This guard closes the left rear corner of a wheeled cabinet above a castor and takes knocks from feet and door frames. Level distances count from the castor's bolt axis and heights from the floor: a 10 mm steel plate over the castor reaches 35 mm outward and ends 56.5 mm to the rear, where it has two M5 threads at 200 mm height, 10 mm outward and 50 mm inward; the brake pedal's arm passes below at 186.5 mm. Above and in front lies a door that must swing clear, its outer face 20 mm outward, its cut-out's edges at 417 mm height and 89 mm to the front; the frame's post, and the sill that runs forward under it, have their outer faces 26.5 mm inward, the cabinet's rear face lies 9 mm to the rear, the guard may stand out 50 mm sideways and 65 mm to the rear, and 100 are needed a year.

The corner is wider at the bottom, where the castor's plate sticks out, than at the top, where it must meet the door. So the guard's side starts flush with the door, 20 mm out, and leans to 40 mm at a height of 226 mm, which clears the plate's edge by 3.5 mm. The rear leans the same way, from 12 to 58 mm.

Below that, both faces drop straight to 187 mm. This hides the plate's edge and just clears the pedal's arm. The straight rear strip lies flat on the plate's end, and two M5 screws hold the guard there.

It is one blank of 1.5 mm DC01, laser-cut and bent four times, then painted. A front cheek, bent in from the side, stiffens the long free edge and stops 2 mm short of the sill. The top edge is at 415 mm and the front at 87 mm, so the door has 2 mm all round.

The model, in CadQuery:

```python
"""Left rear guard. x runs forward from the cabinet's rear face, y to the left from its middle, z up from the floor;
the castor's bolt axis stands at x = 9, y = 325."""

import math
import cadquery as cq

HALF, SKIN = 300, 1.5
DOOR_Y = 345
GUARD_Y, GUARD_IN_Y, GUARD_LOW_Z, GUARD_KNEE_Z, GUARD_REAR_Z, GUARD_REAR_X = 365, 240, 187, 226, 415, 96
CASTOR_X = 9
CASTOR_Y = 325
CASTOR_H = 195
CASTOR_PLATE_T = 10
CASTOR_PLATE_END = 56.5
CLEAR = {3: 3.4, 4: 4.5, 5: 5.5, 6: 6.6, 8: 9, 10: 11, 12: 13.5}


def folded(inside, *facets, t=SKIN, gap=0.1):
    """Sheet metal from the flat facets of its outer skin. Each facet is (corners, the facet it is bent from); `inside`
    lies behind the first. Bends have an inner radius of t, and facets that only meet are set back to an open corner."""
    corners = [[cq.Vector(p) for p in points] for points, _ in facets]
    middle = sum(corners[0], cq.Vector()) * (1 / len(corners[0]))
    rims = [list(zip(points, points[1:] + points[:1])) for points in corners]
    senses = [sum((a.cross(b) for a, b in rim), cq.Vector()).normalized() for rim in rims]

    def inward(k, a, b):
        return senses[k].cross(b - a).normalized()

    def lies_on(p, a, b):
        return abs((p - a).Length + (b - p).Length - (b - a).Length) < 1e-3

    def meeting(k, j):
        return [(m, n) for m, (a, b) in enumerate(rims[k]) for n, (c, d) in enumerate(rims[j])
                if (b - a).normalized().cross((d - c).normalized()).Length < 1e-3
                and (lies_on((a + b) * 0.5, c, d) or lies_on((c + d) * 0.5, a, b))]

    normals = [senses[0] * (1 if senses[0].dot(middle - cq.Vector(inside)) > 0 else -1)]
    setbacks, bends = [[0] * len(rim) for rim in rims], []
    for k, (_, parent) in enumerate(facets[1:], 1):
        (m, n), = meeting(k, parent)
        onward, out = inward(k, *rims[k][m]), inward(parent, *rims[parent][n]) * -1
        normals.append(out.cross(normals[parent]).cross(onward).normalized())
        angle, convex = out.getAngle(onward), onward.dot(normals[parent]) < 0
        setbacks[k][m] = setbacks[parent][n] = (2 * t if convex else t) * math.tan(angle / 2)
        bends.append((k, m, parent, n, angle, convex, out))
    for k in range(len(facets)):
        for j in range(k):
            if facets[k][1] != j:
                for m, n in meeting(k, j):
                    setbacks[k][m] = setbacks[j][n] = gap + t * math.tan(normals[k].getAngle(normals[j]) / 2)

    trimmed = []
    for k, rim in enumerate(rims):
        points = []
        for m, (a, b) in enumerate(rim):
            u, v = inward(k, *rim[m - 1]), inward(k, a, b)
            p, q, c = setbacks[k][m - 1], setbacks[k][m], u.dot(v)
            points.append(a + u * ((p - c * q) / (1 - c * c)) + v * ((q - c * p) / (1 - c * c)))
        trimmed.append(points + points[:1])

    solids = []
    for points, normal in zip(trimmed, normals):
        flat = cq.Face.makeFromWires(cq.Wire.makePolygon(points[:-1], close=True))
        solids.append(cq.Solid.extrudeLinear(flat, normal * -t))
    for k, m, parent, n, angle, convex, out in bends:
        start, way, up = trimmed[parent][n], (trimmed[parent][n + 1] - trimmed[parent][n]).normalized(), normals[parent]
        spans = [sorted((p - start).dot(way) for p in edge) for edge in (trimmed[parent][n:n + 2], trimmed[k][m:m + 2])]
        a, b = start + way * max(spans[0][0], spans[1][0]), start + way * min(spans[0][1], spans[1][1])
        hinge = a + up * (-2 * t if convex else t)
        axis = up.cross(out) if convex else out.cross(up)
        section = cq.Face.makeFromWires(cq.Wire.makePolygon([a, b, b - up * t, a - up * t], close=True))
        solids.append(cq.Solid.revolve(section, math.degrees(angle), hinge, hinge + axis))
    return cq.Workplane(obj=solids[0].fuse(*solids[1:], tol=1e-4).clean())


tip = CASTOR_X - (CASTOR_PLATE_END + SKIN)
root, face, top, top_y = GUARD_REAR_X, -3, GUARD_REAR_Z, DOOR_Y
out, inner, wall, knee, low = GUARD_Y, GUARD_IN_Y, HALF + 0.5, GUARD_KNEE_Z, GUARD_LOW_Z
cheek = [(root, top_y, top), (root, out, knee), (root, out, low), (root, wall, low), (root, wall, top)]

guard = folded(
    (CASTOR_X, 0, 0),
    ([(root, top_y, top), (face, top_y, top), (tip, out, knee), (root, out, knee)], None),
    ([(root, out, knee), (tip, out, knee), (tip, out, low), (root, out, low)], 0),
    ([(face, top_y, top), (face, inner, top), (tip, inner, knee), (tip, out, knee)], 0),
    ([(tip, out, knee), (tip, inner, knee), (tip, inner, low), (tip, out, low)], 2),
    (cheek, 0),
)

screw_z = CASTOR_H + CASTOR_PLATE_T / 2
screws = (
    cq.Workplane("YZ", origin=(tip, 0, 0))
    .pushPoints([(CASTOR_Y + y, screw_z) for y in (-50, 10)])
    .circle(CLEAR[5] / 2)
    .extrude(SKIN)
)

result = guard.cut(screws)
```
